Two legs of a walking toy rock on the ends of one cross axle. All positions are from its middle, in mm.

- Two frame rings grip it at ±8.6. Each is 4 wide, with ribs whose crests lie on a 5.7 diameter.
- Leg rings, 4 wide with a 6.4 bore, swing at ±35.7 through about 37°. They need a little end play.
- A push-in cap closes each end. Its stem is 5.6 in diameter and 10 long, with a barb 5.75 across near its tip, and must hold by friction; its flange stops on the axle's end and keeps the leg ring on.
- Loose spacer tubes with a 6.5 bore lie between frame and leg rings.
- A leg held in mid-swing while the motor stalls puts about 8 N across the axle at one leg ring, and more near the ends of the swing.
- Children take it apart and may need to replace it cheaply.
- 150 a year.

A 5.6 mm stem grips in a 5.5 mm bore, and ribs on 5.7 mm grip a 6.0 mm outside. That is an ordinary polypropylene drinking straw with a 0.25 mm wall. PP stretches over the stems without splitting: their 5.75 mm barbs widen the bore most, by 0.25 / 5.5 = 4.5%, about half of where PP yields. A new axle is one cut.

The leg rings' outer faces lie at ±37.7. With 0.2 mm of play before each cap's flange, the straw is 75.8 mm long, cut square at both ends.

Strength is the weak side. From the frame ring's face to the leg ring's middle is 25.1 mm, and the straw's section modulus is 6.2 mm³, so 8 N gives 8 × 25.1 / 6.2 = 32 MPa. That is about PP's yield, and near the ends of the swing the load is higher: a leg held hard can crease the straw. How easily has to be tested. A thicker tube wouldn't fit both the rings and the caps.

CAD program (CadQuery, mm):

```python
"""Rear axle, along z from one end at z = 0; its middle lies at z = 37.9."""

import cadquery as cq

STRAW_D = 6
STRAW_WALL = 0.25
RING_W = 4
END_PLAY = 0.2  # beside a ring, here between a leg ring and its cap's flange
INNER_Y = 31.5
LAYER = RING_W + END_PLAY
OUTER_Y = INNER_Y + LAYER
CAP_SEAT = RING_W / 2 + END_PLAY  # from the last ring's middle to the straw's end
REAR_AXLE = 2 * (OUTER_Y + CAP_SEAT)
length = REAR_AXLE
d = STRAW_D
wall = STRAW_WALL

tube = cq.Workplane("XY").circle(d / 2).circle(d / 2 - wall).extrude(length)

result = tube
```
